Where a push handle meets the column of a mobile robot, something has to finish the joint and give the handle's end a firm seat. The column's flat aluminium side, 3 mm thick, is the datum. A round bar comes out of a 20.2 mm hole in it, and is 20 in diameter at the face and 19.6 from 1 mm out. The handle is a tube of 25 x 2.5, cut square, that slides over the bar and is screwed to it further out. Someone leaning sideways on the handle may press its end inwards with 500 N. Hands and cleaning cloths pass over the joint, so it must have no sharp step. 1,200 pieces a year.

A plain ring on the bar does it, held between tube and column once the handle is screwed on, so it needs no fastening of its own. I turn it from 6061 bar, drill it 20.2 to slip over the bar, part it off and powder-coat it with the bore plugged. A coat of 0.06 to 0.1 mm in the bore would take 0.12 to 0.2 off its diameter, and the play on the bar is only 0.2.

The foot is 30 in diameter, so it covers the column's hole by almost 5 all round and spreads the push on the 3 mm wall. 500 N over 386 mm² is 1.3 MPa. The tube's own end, with 177 mm², would press with 2.8 and sit right at the edge of the hole.

From the foot a 1 mm rim rises, then a cone runs down to 25 at the full height of 4, flush with the tube. A hand or a cloth slides over it without catching.

The model, in OpenSCAD:

```openscad
// Handle collar.

$fn = 96;

HANDLE_D = 25;
HANDLE_COLLAR = [30, 4];
SPIGOT_HOLE = 20.2;

bore = SPIGOT_HOLE / 2;
d = HANDLE_COLLAR[0];
h = HANDLE_COLLAR[1];

// Revolves the section (radius, z) about z.
rotate_extrude()
    polygon([[bore, 0], [d / 2, 0], [d / 2, 1], [HANDLE_D / 2, h], [bore, h]]);
```
